Four of these join a crop drone's frame, landing gear and hopper. Datum: the axis of the horizontal leg tube at the part's mid-length; "out" is away from the aircraft's middle, square to the tube.

- The leg tube is 16 mm aluminium. It must not be drilled, and is fitted from outside.
- The frame plate's underside is 30 mm above the datum. It has 4.5 mm holes 16 mm in and 5 mm out, for M4 x 12 screws from above with 10 mm below the plate.
- A clamping half, reaching 16 mm above and below the datum, presses the tube inward with two M4 screws, 11.5 mm above and below the datum. They reach 8 mm inward of it.
- The hopper hangs on an upright ear, square to the tube, 6 mm from mid-length. Its M5 screw is 20 mm in, at datum height. At two corners of the aircraft the ear is on one end of the part, at the other two on the other end.
- The hopper's plate lies 17 mm below the datum. The ear, 20 mm wide, bends up out of it under the part, with a 6 mm inside radius.
- Loads at landing: 600 N upward from the tube, with 330 N downward from the hopper.
- 240 a year.

At landing the hopper pulls down as the leg pushes up. Levered about the shelf's outer edge, 12 mm out, the inner plate screw takes (330 x 32 - 600 x 12) / 28 = 120 N, little for an M4.

The part is a constant profile 12 mm thick, milled from 6061 plate. A half-round seat faces outward under a 12 mm shelf that meets the frame. The tube goes in sideways and needs no hole. The landing load bears on the seat's upper quarter, 7.5 mm wide: 600 / (7.5 x 12) = 6.7 MPa without the clamping half's help, still little for 6061. The seat's face stops 0.5 mm short of the tube's axis, so the clamp can tighten.

The thickness puts both end faces 6 mm from the middle, where the hopper's ear lies. The M5 thread runs right through, so one part serves all four corners. The foot ends 16 mm below the tube's axis, 1 mm clear of the hopper's plate.

CAD program (CadQuery, mm):

```python
"""Leg holder."""

import math
import cadquery as cq

PITCH = {3: 0.5, 4: 0.7, 5: 0.8, 6: 1.0}
ARM_Z, FRAME_GAP, PLATE_T = 633, 36, 2
FLOOR_Z = ARM_Z - FRAME_GAP / 2
BELLY_Z = FLOOR_Z - PLATE_T
MOUNT_SPLIT = 0.5
LEG_D = 16
LEG_TOP = 583
HOLDER_T = 12
HOLDER_R = 3
HOLDER_IN = 27
HOLDER_OUT = 12
HOLDER_BOLTS, HOLDER_TAP, HOLDER_DRILL = (-16, 5), 11.5, 14
LEG_CLAMP_H, LEG_CLAMP_PITCH, LEG_CLAMP_TAP, LEG_CLAMP_DRILL = 32, 23, 9, 11.5  # the leg tube is clamped, with no hole where it bends most
HANGER_IN = 20
HANGER_OVER = 8


def tan(degrees):
    return math.tan(math.radians(degrees))


def tapped_hole(d, core, thread, drill):
    """A blind thread from z = 0 down, with its core hole and the drill's point."""
    return (
        cq.Workplane("XZ")
        .polyline([(0, 0), (d / 2, 0), (d / 2, -thread), (core / 2, -thread), (core / 2, -drill), (0, -drill - core / 2 / tan(59))])
        .close()
        .revolve(360, (0, 0), (0, 1))
    )


HOLDER_H = BELLY_Z - LEG_TOP
HOLDER_SHELF, HOLDER_HEEL = LEG_CLAMP_H / 2 + 2, -MOUNT_SPLIT - LEG_CLAMP_TAP


def holder_body():
    """About the leg tube's axis, x outward and y up: a seat that faces out, under a shelf for the plate."""
    lug, low = -HANGER_OVER, -LEG_CLAMP_H / 2
    near = cq.selectors.NearestToPointSelector
    return (
        cq.Workplane("XY")
        .polyline([(-HOLDER_IN, HOLDER_H), (-HOLDER_IN, lug), (HOLDER_HEEL, lug), (HOLDER_HEEL, low), (-MOUNT_SPLIT, low),
                   (-MOUNT_SPLIT, HOLDER_SHELF), (HOLDER_OUT, HOLDER_SHELF), (HOLDER_OUT, HOLDER_H)])
        .close()
        .extrude(HOLDER_T / 2, both=True)
        .edges(near((-HOLDER_IN, lug, 0)) + near((HOLDER_HEEL, lug, 0)) + near((-MOUNT_SPLIT, HOLDER_SHELF, 0)))
        .fillet(HOLDER_R)
    )


holder = holder_body()
holder = holder.cut(cq.Workplane("XY").circle(LEG_D / 2).extrude(HOLDER_T, both=True))
holder = holder.cut(cq.Workplane("XY").center(-HANGER_IN, 0).circle(5 / 2).extrude(HOLDER_T, both=True))  # M5, for the hopper plate

bolt_hole = tapped_hole(4, 4 - PITCH[4], HOLDER_TAP, HOLDER_DRILL).rotate((0, 0, 0), (1, 0, 0), -90)
for out in HOLDER_BOLTS:
    holder = holder.cut(bolt_hole.translate((out, HOLDER_H, 0)))

clamp_hole = tapped_hole(4, 4 - PITCH[4], LEG_CLAMP_TAP, LEG_CLAMP_DRILL).rotate((0, 0, 0), (0, 1, 0), 90)
for way in (-1, 1):
    holder = holder.cut(clamp_hole.translate((-MOUNT_SPLIT, way * LEG_CLAMP_PITCH / 2, 0)))

result = holder
```
